A robot's knee is driven from higher up the thigh: a crank there pulls and pushes a lever on the shin through this rod.

Both levers are 50 mm long and stay parallel, and their axes are 238 mm apart. Each end turns on a 16 mm pin in a drawn-cup needle bearing, 22 mm outside and 12 mm wide, pressed into the rod. With the knee straight the rod's centre line passes 21.1 mm from the upper lever's axis, and with the knee bent by 130° it passes 21.1 mm from the lower one's. A crank bridge of 11 mm radius stands on the upper axis and a 20 mm pin on the lower one, both in the rod's plane. The slots that the rod runs in are 15 mm wide.

The drive peaks at 300 N m, which makes 14.2 kN in the rod, in either direction. Indoor use, under covers. Quantity: 60 a year.

The crank bridge sets the depth. 21.1 - 11 leaves 10.1 mm from the rod's centre line, so the shank is 18 mm deep and clears the bridge by 1.1 mm. In the 15 mm slot it is 14 mm thick, with 0.5 mm free on each side.

That shank has 252 mm² and sees 56 MPa at 14.2 kN. The eyes are weaker: 32 mm outside and bored for the 22 mm cups, their two walls have 140 mm² and see 101 MPa. 7075-T6 takes that with room to spare and keeps the swinging leg light. Hollow curves of 30 mm radius lead from eye to shank and end 27 mm from the eye's centre, before the rod passes the bridge.

It is milled from plate, with both seats bored in one setting to hold the 238 mm. They are 0.03 mm under the cups' size, since light metal needs a firm press. It is then tumbled and anodised with both seats plugged, since the coat would take about 0.01 mm off their diameter.

The part in FreeCAD (millimetres):

```python
"""Knee rod. From the lower eye along +x."""

import math
import FreeCAD as App
import Part
from FreeCAD import Vector

KNEE_Z = 425
HIP_Z = 795
THIGH_LENGTH = HIP_Z - KNEE_Z
LEAD_IN = 0.3
NEEDLE_GRIP = 0.03  # R6, the seat of a drawn needle cup in light metal
KNEE_DRIVE_Z = -132
KNEE_ROD_WIDTH = 14
KNEE_ROD_DEPTH = 18
ROD_NEEDLES = (22, 12)
ROD_EYE = 16


def polar(radius, angle, centre=(0, 0)):
    return (centre[0] + radius * math.cos(math.radians(angle)), centre[1] + radius * math.sin(math.radians(angle)))


def lobes(z, *circles):
    """The outline that a belt takes counter-clockwise round circles (u, v, radius); a negative radius is a hollow."""
    runs = []
    for a, b in zip(circles, circles[1:] + circles[:1]):
        normal = math.degrees(math.atan2(b[1] - a[1], b[0] - a[0]) - math.acos((a[2] - b[2]) / math.dist(a[:2], b[:2])))
        runs.append((polar(a[2], normal, a), polar(b[2], normal, b), normal))
    edges = []
    for before, after, circle in zip(runs[-1:] + runs, runs, circles):
        turn = (after[2] - before[2]) % math.copysign(360, circle[2])
        middle = polar(circle[2], before[2] + turn / 2, circle)
        edges.append(Part.Arc(Vector(*before[1], z), Vector(*middle, z), Vector(*after[0], z)).toShape())
        edges.append(Part.LineSegment(Vector(*after[0], z), Vector(*after[1], z)).toShape())
    return Part.Face(Part.Wire(edges))


def seat(shape, top, diameter, depth):
    """A bore with its lead-in, down from the point top."""
    r = diameter / 2
    bore = Part.makeCylinder(r, depth, top - Vector(0, 0, depth))
    lead_in = Part.makeCone(r, r + LEAD_IN, LEAD_IN, top - Vector(0, 0, LEAD_IN))
    return shape.cut(bore).cut(lead_in)


length, half, blend = THIGH_LENGTH + KNEE_DRIVE_Z, KNEE_ROD_WIDTH / 2, 30
side = KNEE_ROD_DEPTH / 2 + blend
profile = lobes(-half, (0, 0, ROD_EYE), (27, -side, -blend), (length - 27, -side, -blend), (length, 0, ROD_EYE), (length - 27, side, -blend), (27, side, -blend))
part = profile.extrude(Vector(0, 0, KNEE_ROD_WIDTH))
for x in (0, length):
    part = seat(part, Vector(x, 0, half), ROD_NEEDLES[0] - NEEDLE_GRIP, KNEE_ROD_WIDTH)

result = part
Part.show(result)
```
